- Fixed foot of a robot arm. Datum: slewing axis, underside z = 0, cables leave toward +x.
- Below: M24 bolts at (±335, ±235), (±235, ±335); 20 mm pins at (−335, 150), (335, −195).
- Above: reducer output, 320 diameter, face at z 275; twelve M16 on a 270 circle from 15°, 10 mm pin at (135, 0). An 85 mm cable tube is seated from z 250.
- End-stop channel, underside z 265, spanning 81 to 175°. On radius 225: M12 at 86, 98, 116, 128, 140, 158, 170°; 20 mm pins at 106, 150°.
- Foot's top takes M16 at (±280, ±280), (±90, ±348), (±140, ±348), and M8 at (355, ±140).
- 100 mm harness way toward +x, z 150.
- Loads: 23 kNm tilting, 9.3 kNm slewing, 70 kN along the channel, at radius 272 and up to 17° either side of its middle.
- Dry hall; 20 yearly.

A wide bolted foot, a narrow reducer seat and a harness rising through the middle suggest a hollow bell. At 20 a year I sand cast it in ductile iron, with 4 mm of stock on the machined faces.

The bell's wall is about 20 mm. At the neck, 23 kNm / (π × 186² × 20 mm³) is 11 MPa, so casting and stiffness set the wall, not strength. The foot is 35 mm thick and relieved between its corners, so it stands on four areas.

The top is 34 mm thick. The M16 screws enter from inside the bell, so the reducer must be joined before the arm is set down. On the raw casting their heads would sit askew and lose preload, so the twelve holes are spot-faced from inside, 26 mm across and 4 mm deep, which leaves 30 mm under the heads. A sand casting of this size can be 2 mm out, and a cut of 1 mm could miss its skin. A 4 mm deep seat of 320.08 mm centres the output.

The stop's channel rests on a 30 mm ledge cast onto the bell, out to radius 248. The two pins reach 25 mm into it; half of the 70 kN on each is 35,000 / (20 × 25) = 70 MPa on the ledge's holes. The load acts outside the pins' circle and up to 17° off the channel's middle, which adds to that: it twists the channel about the pins' midpoint with 70 × 0.272 − 67 × 0.209 = 5.0 kNm, or 30 kN on each pin across the 169 mm between them. With its share of the load the worse pin bears √(40² + 33²) = 52 kN, or 104 MPa. The iron yields at 250 MPa or more, so the holes stand it, and the seven screws' friction helps to carry it. Four small clamping holes in the foot hold the casting for machining.

CAD program (build123d, mm):

```python
"""Base."""

import math
from collections import namedtuple
from build123d import *

BASE_H, FOOT_HALF, FOOT_T = 275, 375, 35
STOCK = 4  # machining stock on castings
SEAT, SEAT_PLAY = 4, 0.08  # depth and play of the seat that centres a reducer's output
CLAMP_HOLE = 6.6  # holds a large piece on the machine's table
PITCH = {3: 0.5, 4: 0.7, 5: 0.8, 6: 1, 8: 1.25, 10: 1.5, 12: 1.75, 14: 1.5, 16: 2, 20: 2.5, 24: 3}
CLEAR = {3: 3.4, 4: 4.5, 5: 5.5, 6: 6.6, 8: 9, 10: 11, 12: 13.5, 16: 17.5, 20: 22, 24: 25}
WAYS = {"+X": (1, 0, 0), "-X": (-1, 0, 0), "+Y": (0, 1, 0), "-Y": (0, -1, 0), "+Z": (0, 0, 1), "-Z": (0, 0, -1)}
CUT = Mode.SUBTRACT


def polar(r, angle, centre=(0, 0)):
    return centre[0] + r * math.cos(math.radians(angle)), centre[1] + r * math.sin(math.radians(angle))


def ring(pcd, count, start=0, centre=(0, 0)):
    return [polar(pcd / 2, start + 360 * k / count, centre) for k in range(count)]


def clusters(pcd, offsets, start=0):
    """Four like groups of holes on a pitch circle."""
    return [polar(pcd / 2, start + 90 * k + a) for k in range(4) for a in offsets]


def corners(a, b, centre=(0, 0)):
    return [(centre[0] + i * a, centre[1] + j * b) for i in (-1, 1) for j in (-1, 1)]


def point(way, at, p=(0, 0)):
    """A point on the face that looks along way; p holds its other two coordinates, in the order x, y, z."""
    return Vector({"X": (at, p[0], p[1]), "Y": (p[0], at, p[1]), "Z": (p[0], p[1], at)}[way[1]])


def spot(way, at, p=(0, 0), spin=0):
    """A frame on that face, with z out of it."""
    across = {"+X": (0, 1, 0), "-X": (0, -1, 0)}.get(way, (1, 0, 0))
    return Plane(point(way, at, p), across, WAYS[way]).location * Rot(0, 0, spin)


def outline(points):
    """A closed outline; a third number rounds that corner."""
    with BuildSketch() as sketch:
        Polygon(*[p[:2] for p in points], align=None)
        for p in points:
            if len(p) > 2 and p[2]:
                fillet(sketch.vertices().sort_by_distance((p[0], p[1], 0))[0], p[2])
    return sketch.sketch


def oblong(a0, a1, b0, b1, r=0):
    return outline([(a0, b0, r), (a1, b0, r), (a1, b1, r), (a0, b1, r)])


def disc(d, centre=(0, 0), bore=0):
    with BuildSketch() as sketch:
        with Locations(centre):
            Circle(d / 2)
            if bore:
                Circle(bore / 2, mode=CUT)
    return sketch.sketch


def station(axis, at, shape):
    """The shape stood square to an axis; it is drawn in the other two coordinates."""
    return {"X": Plane.YZ.offset(at), "Y": Plane.XZ.offset(-at), "Z": Plane.XY.offset(at)}[axis] * shape


def prism(axis, start, end, shape, mode=Mode.ADD):
    return extrude(station(axis, start, shape), end - start, dir=WAYS["+" + axis], mode=mode)


def turn(profile, axis="Z", centre=(0, 0), mode=Mode.ADD):
    """Revolves (radius, station) corners about an axis through centre."""
    across = (0, 0, 1) if axis == "X" else (1, 0, 0)
    origin, along = point("+" + axis, 0, centre), Vector(WAYS["+" + axis])
    return revolve(Plane(origin, across, Vector(across).cross(along)) * outline(profile), Axis(origin, along), mode=mode)


def flow(axis, sections, mode=Mode.ADD, ruled=False):
    """A body lofted through (station, outline) pairs."""
    return loft([station(axis, at, shape) for at, shape in sections], ruled=ruled, mode=mode)


def sink(way, at, points, profile, mode=CUT):
    """Takes a round tool of that (radius, height) profile out at each point."""
    tool = Solid.revolve(Face(Wire.make_polygon([(r, 0, z) for r, z in profile])), 360, Axis.Z)
    add([tool.moved(spot(way, at, p)) for p in points], mode=mode)


def holes(way, at, points, d, depth):
    """Plain holes that come with the blank: cut by the laser, cored, or part of a bought piece."""
    sink(way, at, points, [(0, 0), (d / 2, 0), (d / 2, -depth), (0, -depth)])


def drill(way, at, points, d, depth, blind=False, countersink=0, reamed=False):
    mouth = [(countersink / 2, 0), (d / 2, (d - countersink) / 2)] if countersink else [(d / 2, 0)]
    sink(way, at, points, [(0, 0), *mouth, (d / 2, -depth), (0, -depth - 0.3 * d * blind)])


def thread_profile(m, depth, through):
    """A thread at its major diameter; a blind one has three pitches of core hole below it."""
    core, deep = (m - PITCH[m]) / 2, depth + 3 * PITCH[m]
    below = [(0, -depth)] if through else [(core, -depth), (core, -deep), (0, -deep - 0.6 * core)]
    return [(0, 0), (m / 2, 0), (m / 2, -depth), *below]


def tap(way, at, points, m, depth, through=False):
    sink(way, at, points, thread_profile(m, depth, through))


def bore(way, at, points, d, depth, cored=0, lead=0.5):
    """A round seat with a flat floor and a lead-in; cored is the hole that is there before."""
    mouth = [(d / 2 + lead, 0), (d / 2, -lead)] if lead else [(d / 2, 0)]
    sink(way, at, points, [(0, 0), *mouth, (d / 2, -depth), (0, -depth)])


def skim(way, at, shape, stock=STOCK):
    """Faces the casting down to at, inside the shape."""
    extrude(station(way[1], at, shape), stock + 1, dir=WAYS[way], mode=CUT)


Reducer = namedtuple("Reducer", "flange z0 z1 body pilot length output case_holes case_m out_holes out_m")
MAIN = Reducer(464, 50, 80, 380, 380, 115, 320, tuple(ring(420, 24, 7.5)), 12, tuple(ring(270, 12, 15)), 16)
ELBOW = Reducer(344, 23, 48, 280, 280, 90, 250, tuple(ring(314, 24, 7.5)), 10, tuple(clusters(222, (-21, -10.5, 0, 10.5, 21))), 12)
ROLL = Reducer(236, 45, 70, 196, 200, 85, 164, tuple(clusters(220, (-24, -12, 0, 12, 24))), 8, tuple(ring(138, 16, 11.25)), 8)
BEND = Reducer(184, 31, 49, 148, 148, 60, 120, tuple(ring(166, 12, 15)), 8, tuple(ring(96, 16, 11.25)), 10)
OUT_DOWELS = {MAIN: (10, (135, 0)), ELBOW: (10, polar(111, 33)), ROLL: (6, (69, 0)), BEND: (6, (32, 0))}  # diameter and place


def output_seat(way, face, centre, size, cored):
    """Centres a reducer's output, whose face lies at that level."""
    bore(way, face + SEAT * (1 if way[0] == "+" else -1), [centre], size.output + SEAT_PLAY, SEAT, cored)


def dog(r0, r1, start, end):
    """A sector of a ring, between two radii and two angles."""
    with BuildSketch() as sector:
        with BuildLine():
            ThreePointArc(*[polar(r1, a) for a in (start, (start + end) / 2, end)])
            Line(polar(r1, end), polar(r0, end))
            ThreePointArc(*[polar(r0, a) for a in (end, (start + end) / 2, start)])
            Line(polar(r0, start), polar(r1, start))
        make_face()
    return sector.sketch


FOOT_BOLTS = corners(335, 235) + corners(235, 335)  # eight M24
FOOT_PINS = [(-335, 150), (335, -195)]  # a round pin and a diamond pin
COLLAR_POSTS = corners(280, 280)
LOOP_BOLTS = [(-140, -348), (-90, -348)]
BOX_BOLTS = [(355, -140), (355, 140)]
BASE_CLAMPS = ring(700, 4)
CABLE_TUBE_D = 85
CABLE_TUBE_Z = 250
COLLAR_TOP = 277
TRAIL_AT = 128
TRACK_HALF = 47
TRACK_T = 12
LEDGE_R, LEDGE_TOP, LEDGE_T = 248, COLLAR_TOP - TRACK_T, 30
LEDGE_SCREWS, LEDGE_PINS = [polar(225, TRAIL_AT + a) for a in (-42, -30, -12, 0, 12, 30, 42)], [polar(225, TRAIL_AT + a) for a in (-22, 22)]

with BuildPart() as base:
    flow("Z", [(-STOCK, oblong(-FOOT_HALF, FOOT_HALF, -FOOT_HALF, FOOT_HALF, 130)), (FOOT_T + STOCK, oblong(1 - FOOT_HALF, FOOT_HALF - 1, 1 - FOOT_HALF, FOOT_HALF - 1, 129))], ruled=True)
    turn([(0, 20), (322, 20), (318, 50), (200, 175, 90), (196, BASE_H - 8), (178, BASE_H - 6), (177, BASE_H + SEAT + STOCK), (0, BASE_H + SEAT + STOCK)])
    prism("Z", LEDGE_TOP - LEDGE_T, LEDGE_TOP + STOCK, dog(185, LEDGE_R, TRAIL_AT - TRACK_HALF, TRAIL_AT + TRACK_HALF))
    turn([(0, -STOCK), (298, -STOCK), (296, 42), (180, 165, 100), (176, BASE_H - 30 - STOCK, 8), (0, BASE_H - 30 - STOCK)], mode=CUT)
    for axis in "XY":  # reliefs between the four feet
        prism(axis, -FOOT_HALF - 1, FOOT_HALF + 1, outline([(-150, -STOCK), (150, -STOCK), (130, 14, 12), (-130, 14, 12)]), CUT)
    for k in range(4):  # for a crowbar, under each corner
        prism("Z", -STOCK, 14, Rot(0, 0, 45 + 90 * k) * oblong(450, 490, -28, 28, 8), CUT)
    holes("+Z", BASE_H + SEAT + STOCK, [(0, 0)], CABLE_TUBE_D - 2 * STOCK, 45)
    holes("+X", 330, [(0, 150)], 100, 180)  # cable way to the connection box
    holes("+Z", FOOT_T + STOCK, BASE_CLAMPS, 24, 11)
    drill("+Z", FOOT_T + STOCK - 11, BASE_CLAMPS, CLAMP_HOLE, 15)
    skim("-Z", 0, oblong(-FOOT_HALF - 2, FOOT_HALF + 2, -FOOT_HALF - 2, FOOT_HALF + 2))
    skim("+Z", BASE_H + SEAT, disc(360))
    skim("+Z", LEDGE_TOP, disc(2 * LEDGE_R + 8, bore=364))
    tap("+Z", LEDGE_TOP, LEDGE_SCREWS, 12, LEDGE_T, through=True)
    drill("+Z", LEDGE_TOP, LEDGE_PINS, 20, LEDGE_T, reamed=True)
    skim("+Z", FOOT_T, oblong(-FOOT_HALF - 2, FOOT_HALF + 2, -FOOT_HALF - 2, FOOT_HALF + 2) - disc(650))
    output_seat("+Z", BASE_H, (0, 0), MAIN, CABLE_TUBE_D - 2 * STOCK)
    bore("+Z", BASE_H, [(0, 0)], CABLE_TUBE_D + 0.05, BASE_H - CABLE_TUBE_Z, CABLE_TUBE_D - 2 * STOCK)
    drill("+Z", BASE_H, [OUT_DOWELS[MAIN][1]], 10, 30 + STOCK, reamed=True)
    bore("-Z", BASE_H - 30 - STOCK, MAIN.out_holes, 26, STOCK, lead=0)  # spot-faces inside the bell, for the heads of the reducer's screws
    drill("+Z", BASE_H, MAIN.out_holes, CLEAR[MAIN.out_m], 30)
    drill("+Z", FOOT_T, FOOT_BOLTS, CLEAR[24], FOOT_T)
    drill("+Z", FOOT_T, FOOT_PINS, 20, FOOT_T, reamed=True)
    tap("+Z", FOOT_T, COLLAR_POSTS, 16, FOOT_T, through=True)
    tap("+Z", FOOT_T, [(i * x, j * y) for x, y in LOOP_BOLTS for i in (1, -1) for j in (1, -1)], 16, FOOT_T, through=True)
    tap("+Z", FOOT_T, BOX_BOLTS, 8, 16)

result = base.part
```
